Your part holds the objective in front of its fine-focus drive, which moves both up and down by about 0.11 mm.

The objective has an M25 × 0.75 thread, 4.5 mm long, below a shoulder 28 mm across. Above the shoulder is a 2 mm collar, then a 24 mm barrel. It weighs 1 N. Staff unscrew it by hand to change it, so the thread will see regular use.

Take heights from the drive's underside. The shoulder must sit at 15 mm, square to the optical axis. The drive's mounting face is upright, 24 mm behind that axis and 35 mm wide. It has two M3 threads, 5 mm deep, at 9 mm to either side of centre and 24 mm up. They take M3 × 10 cap screws, driven from the front before the objective goes in.

Expect wiping with water and 70% ethanol. Please plan for 200 a year.

The objective hangs 24 mm in front of the face that carries it, and its shoulder sits lower than the screws. That gives a ring with a short arm and an upright pad.

The ring is 38 mm across and 12 mm high, which leaves 6.5 mm of metal around the M25 × 0.75 thread. A step on top of it, 3 mm high and 28 mm across like the objective's shoulder, forms the seat at 15 mm. The upper 3 mm of the objective's 4.5 mm thread lie in this step, where the wall is only 1.5 mm; that is enough for an objective of 1 N that is screwed in by hand. The arm is 28 mm wide and joins the ring with 7 mm radii.

The pad rises to 30 mm. Its screws are therefore above the seat, and with the objective out a key reaches them straight across the ring. The pad is 5 mm thick, so the M3 × 10 screws use all 5 mm of thread behind it. Its front is 5 mm clear of the objective's collar.

I mill it in one piece from aluminium 6061-T6, which adds little weight to a drive with such a small stroke. It is anodised against ethanol.

The part in FreeCAD (millimetres):

```python
"""Objective ring."""

import FreeCAD as App
import Part
from FreeCAD import Vector

CLEAR = {2: 2.4, 2.5: 2.9, 3: 3.4, 4: 4.5, 5: 5.5, 6: 6.6}
FLEXURE_Y = (24, 50)
RING_D, RING_H, SHOULDER, SHOULDER_D, NOSEPIECE = 38, 12, 15, 28, (25, 0.75)  # M25 objective thread, 60 from shoulder to specimen
RING_SCREWS = [Vector(x, FLEXURE_Y[0] - 5, 24) for x in (-9, 9)]


def block(xs, ys, zs):
    """A box; a side is a range, or a width about 0."""
    (x0, x1), (y0, y1) = (sorted(v) if isinstance(v, tuple) else (-v / 2, v / 2) for v in (xs, ys))
    return Part.makeBox(x1 - x0, y1 - y0, zs[1] - zs[0], Vector(x0, y0, zs[0]))


part = Part.makeCylinder(RING_D / 2, RING_H)
part = part.fuse(block(SHOULDER_D, (0, FLEXURE_Y[0]), (0, RING_H))).removeSplitter()
corners = [
    e for e in part.Edges
    if isinstance(e.Curve, Part.Line)
    and e.BoundBox.ZLength > RING_H / 2
    and 5 < e.CenterOfMass.y < 20
]
part = part.makeFillet(7, corners)

# Shoulder: a half disc running into a straight tongue
r = SHOULDER_D / 2
left, right = Vector(-r, 0, RING_H), Vector(r, 0, RING_H)
back_right, back_left = Vector(r, FLEXURE_Y[0], RING_H), Vector(-r, FLEXURE_Y[0], RING_H)
outline = Part.Wire([
    Part.Arc(left, Vector(0, -r, RING_H), right).toShape(),
    Part.LineSegment(right, back_right).toShape(),
    Part.LineSegment(back_right, back_left).toShape(),
    Part.LineSegment(back_left, left).toShape(),
])
shoulder = Part.Face(outline).extrude(Vector(0, 0, SHOULDER - RING_H))
part = part.fuse(shoulder).removeSplitter()
part = part.fuse(block(SHOULDER_D, (FLEXURE_Y[0] - 5, FLEXURE_Y[0]), (RING_H, 30))).removeSplitter()

part = part.cut(Part.makeCylinder(NOSEPIECE[0] / 2, SHOULDER))
for place in RING_SCREWS:
    part = part.cut(Part.makeCylinder(CLEAR[3] / 2, 5, place, Vector(0, 1, 0)))

result = part.removeSplitter()
Part.show(result)
```
